The fan and belt of a diesel need a guard under an open-sided hood. This is the right half; another half meets it at the engine's centreline. Measure back from the radiator's rear face, right from the centreline, and up from the floor.

- Radiator: side at 250 right, top at 1,050 up; M6 threads in its side at 15 forward, 660 and 960 up.
- Fan: 360 across, centre 830 up. The belt ends 81 back.
- Engine, from about 125 back: crankcase 135 right, up to 675; cylinder head 105 right, 885 to 980 up; rocker cover 70 right.
- Alternator: 125 across, centred 150 right and 780 up, 80 to 205 back.
- The engine moves 10 on its mounts.
- A bracket outside, for the hood's stay, 71 to 119 back and up to 549, is already there when the guard goes in from the right. So is the radiator's own, which stands out of its side from 55 forward to 35 back, up to 530.
- Openings to ISO 13857; cooling air and mud must get out. 200 a year.

The guard has to close three sides, let air through and never touch a moving engine. I cut one blank from 2 mm DC01 and fold the side and the top forward from the back. 

The back stands 140 mm behind the radiator, clear of the belt. Its inner edge follows the engine 12 mm off, 2 mm more than the engine moves. A rounded notch goes round the alternator; its gap is about 12.5 mm wide and 60 mm from the belt. ISO 13857 asks for 120 mm behind a gap of over 12 mm, so the back alone would fall 60 mm short. I have asked the engine's designer for a collar of 2 mm sheet, screwed to the engine 15 mm ahead of the back. It moves with the engine, so it can close to within 8 mm of it and of the alternator. It stands out 25 mm, 12 mm past the back's edge, and ends 12 mm below the top; a finger in the gap then meets steel.

Slots are 76 x 8 mm at 14 mm pitch. ISO 13857 asks for 20 mm behind a slot of that width; the fan's tips are about 40 mm below the top and 70 mm from the side.

Ahead of 123 mm back, the side is cut away below 568 mm, and the guard slides in over both brackets. Alone, this cut-away and the open bottom would let an arm in: the fan is about 180 mm from the one and 155 mm above the other, and ISO 13857 asks for at least 850 mm behind openings of that size. A floor folded from the guard would hit the brackets on the way in, so I have asked the frame's designer for a separate one of the same slotted sheet, fitted from below at 495 mm up. It runs from the centreline to the side, and from the radiator to 133 mm back, 12 mm off the sump. There it lies under the collar, which runs right across ahead of the sump and comes down to 12 mm above the floor. The floor's outer edge is turned up 93 mm inside the guard's side, 20 mm past the cut-away, and its front edge 15 mm to stiffen it. Beside the engine it runs on to the guard's back, and is turned up 22 mm against it.

Three M6 bolts hold the floor, two through the guard's side and one through its back, where the lowest row of slots is left out to make room. They go into rivet nuts in the floor. Mud leaves through the floor's slots, and it unbolts for cleaning. The model still lacks both the collar and the floor, so the guard as drawn fails ISO 13857. The engine must not run without them. Two M6 bolts hold the guard to the radiator. Cut edges are broken by 0.3 mm.

CAD program (build123d, mm):

```python
"""Right fan guard. x runs to the rear, with the radiator's rear face at -1065; y runs right from the centreline, and z up from the floor."""

import math
from functools import cache
from build123d import *

SIDES = (-1, 1)  # left, right
CLEAR = {3: 3.4, 4: 4.5, 6: 6.6, 8: 9, 10: 11, 12: 13.5, 16: 17.5}  # ISO 273 clearance holes
EDGE_BREAK = 0.3  # brushed or milled off the cut edges that a hand meets; pieces under 300 long are tumbled instead
RADIATOR_X = (-1130, -1065)
RADIATOR_HALF = 250
GUARD_X, GUARD_Z, GUARD_T, GUARD_SEAM, GUARD_RELIEF = (-1095, -925), (495, 1050), 2, 2, 5  # two halves box in the fan and its belt
GUARD_EDGE = [(147, 678), (107, 873), (117, 873), (117, 992), (82, 992)]  # y and z; it leaves crankcase, head and rocker cover room to move on the mounts
GUARD_NOTCHES = [(141, 197, 688, 827, 28), (132, 225, 705, 855, 74)]  # mouth, reach, bottom, top and corner: round the injection pump on the left and the alternator on the right
GUARD_STEPS = [(-1025, 535), (-942, 568)]  # x and z; the halves slide in over the radiator's left bracket and the hood's stay
GUARD_SLOT, GUARD_SLOT_AT, GUARD_SLOT_PITCH = (76, 8), (-980, 197), 14  # a finger reaches less than 20 through it, ISO 13857
GUARD_BOLTS = [(-1080, 660), (-1080, 960)]  # x and z on the radiator's sides
FLOOR_SIDE_BOLTS, FLOOR_BACK_BOLT = [(-1045, 578), (-955, 578)], (185, 507)  # x and z, y and z; they hold the separate floor that closes the bottom and the side's cut-away


def turn(point, degrees, about=(0, 0)):
    c, s = math.cos(math.radians(degrees)), math.sin(math.radians(degrees))
    x, y = point[0] - about[0], point[1] - about[1]
    return (about[0] + c * x - s * y, about[1] + s * x + c * y)


def polar(radius, degrees, about=(0, 0)):
    return turn((about[0] + radius, about[1]), degrees, about)


def heading(a, b):
    return math.degrees(math.atan2(b[1] - a[1], b[0] - a[0]))


CUT = Mode.SUBTRACT


def outline(*corners):
    """A polygon through (x, y) or (x, y, corner radius)."""
    ends = []
    for k, corner in enumerate(corners):
        here, before, after = (Vector(*c[:2]) for c in (corner, corners[k - 1], corners[(k + 1) % len(corners)]))
        if len(corner) < 3 or not corner[2]:
            ends.append([here])
            continue
        a, b = (before - here).normalized(), (after - here).normalized()
        half = math.radians(a.get_angle(b)) / 2
        leg = corner[2] / math.tan(half)
        ends.append([here + a * leg, here + (a + b).normalized() * (corner[2] / math.sin(half) - corner[2]), here + b * leg])
    return joined(ends)


def joined(ends):
    """The face inside a run of points and three-point arcs, joined by straight lines."""
    edges = []
    for k, end in enumerate(ends):
        if len(end) == 3:
            edges.append(Edge.make_three_point_arc(*end))
        if (end[-1] - ends[(k + 1) % len(ends)][0]).length > 1e-6:
            edges.append(Edge.make_line(end[-1], ends[(k + 1) % len(ends)][0]))
    return face_up(Wire(edges))


def face_up(wire):
    face = Face(wire)
    return face if face.normal_at().Z > 0 else -face


def wrap(*circles):
    """A band laid anticlockwise round circles (x, y, radius); a negative radius is a hollow, 0 a corner."""
    normals = [heading(a, b) - math.degrees(math.acos((a[2] - b[2]) / math.dist(a[:2], b[:2]))) for a, b in zip(circles, [*circles[1:], circles[0]])]
    ends = []
    for k, (x, y, r) in enumerate(circles):
        sweep = (normals[k] - normals[k - 1]) % 360 - 360 * (r < 0)
        ends.append([Vector(*polar(r, normals[k - 1] + f * sweep, (x, y))) for f in ((0, 0.5, 1) if r else (0,))])
    return joined(ends)


def folded(points, thickness, radius):
    """The section of a bent sheet: one face runs through the points, and the metal lies to its left."""
    ways = [Vector(b[0] - a[0], b[1] - a[1]).normalized() for a, b in zip(points, points[1:])]
    near, far = [], []
    for k, point in enumerate(points):
        a, b = ways[max(k - 1, 0)], ways[min(k, len(ways) - 1)]
        shift = Vector(-a.Y - b.Y, a.X + b.X) * (thickness / (1 + a.dot(b)))
        bend = a.cross(b).Z
        radii = (0, 0) if abs(bend) < 1e-9 else (radius + thickness, radius) if bend > 0 else (radius, radius + thickness)
        near.append((*point, radii[0]))
        far.append((point[0] + shift.X, point[1] + shift.Y, radii[1]))
    return outline(*near, *far[::-1])


def block(x0, x1, y0, y1, z0, z1, radius=0, along=Axis.Z, mode=Mode.ADD):
    (x0, x1), (y0, y1), (z0, z1) = sorted((x0, x1)), sorted((y0, y1)), sorted((z0, z1))
    box = Solid.make_box(x1 - x0, y1 - y0, z1 - z0, Plane((x0, y0, z0)))
    add(box.fillet(radius, box.edges().filter_by(along) if along else box.edges()) if radius else box, mode=mode)


def holes(diameter, points, way=(0, 0, -1), depth=None):
    """Holes from each point along way; without a depth they go through a wall that the point lies on or in."""
    way = Vector(*way)
    back, on = (0, depth) if depth else (20, 20)
    add([Solid.make_cylinder(diameter / 2, back + on, Plane(Vector(*p) - way * back, z_dir=way)) for p in points], mode=CUT)


def break_edges(stock, wall, size):
    """Chamfers the cut outline and openings of a sheet or tube on both faces of its wall. A size of 0 leaves it as cut."""
    if size:
        normals = {}
        for face in stock.faces():
            for edge in face.edges():
                normals.setdefault(edge, []).append(face.normal_at(edge @ 0.5))
        sharp = [edge for edge, pair in normals.items() if pair[0].dot(pair[-1]) < 0.7]
        chamfer([edge for edge in sharp if not edge.is_closed and abs(edge.length - wall) > 0.001], size)


def across(y):
    """A sketch plane for the side view (x, z), which extrudes toward -y."""
    return Plane.XZ.offset(-y)


def fan_guard(side):
    """A half, drawn on the right: its back follows the engine, and its side and top are folded forward to the radiator."""
    (front, back), (low, top), (step_x, step_z), (mouth, reach, under, over, corner) = GUARD_X, GUARD_Z, GUARD_STEPS[side], GUARD_NOTCHES[side]
    wide, high, (long, narrow), pitch = RADIATOR_HALF - GUARD_RELIEF, top - GUARD_RELIEF, GUARD_SLOT, GUARD_SLOT_PITCH
    extrude(Pos(0, 0, low) * folded([(front, RADIATOR_HALF), (back, RADIATOR_HALF), (back, GUARD_SEAM / 2)], GUARD_T, GUARD_T), high - low)
    extrude(across(wide) * folded([(RADIATOR_X[1], top), (back, top), (back, high)], GUARD_T, GUARD_T), wide - GUARD_SEAM / 2)
    block(front - 10, step_x, wide, RADIATOR_HALF + GUARD_T, low - 10, step_z, 5, Axis.Y, CUT)
    steps = [(y, z, 4) for y, z in GUARD_EDGE]
    notch = [(mouth, under, 4), (reach, under, corner), (reach, over, corner), (steps[1][0], over, 4)]
    extrude(Plane.YZ.offset(back) * outline((0, low), (steps[0][0], low), steps[0], *notch, *steps[1:], (steps[-1][0], top + 10), (0, top + 10)), 2 * GUARD_T, both=True, mode=CUT)
    slot, rows = wrap(*[(s * (long - narrow) / 2, 0, narrow / 2) for s in SIDES]), range(low + pitch, high - pitch, pitch)
    extrude([*[across(RADIATOR_HALF) * Pos(GUARD_SLOT_AT[0], z) * slot for z in rows if z > step_z + pitch],
             *[Plane.YZ.offset(back) * Pos(GUARD_SLOT_AT[1], z) * slot for z in rows[1:] if not under - pitch < z < over + pitch],  # the floor is bolted on below them
             *[Pos(GUARD_SLOT_AT[0], y, top) * slot for y in range(pitch, wide - pitch, pitch)]], GUARD_T, both=True, mode=CUT)
    holes(CLEAR[6], [(x, RADIATOR_HALF, z) for x, z in GUARD_BOLTS], (0, 1, 0))


@cache
def make_right_fan_guard(edge=EDGE_BREAK):
    with BuildPart() as guard:
        fan_guard(1)
        holes(CLEAR[6], [(x, RADIATOR_HALF, z) for x, z in FLOOR_SIDE_BOLTS], (0, 1, 0))
        holes(CLEAR[6], [(GUARD_X[1], *FLOOR_BACK_BOLT)], (1, 0, 0))
        break_edges(guard, GUARD_T, edge)
    return guard.part


result = make_right_fan_guard()
```
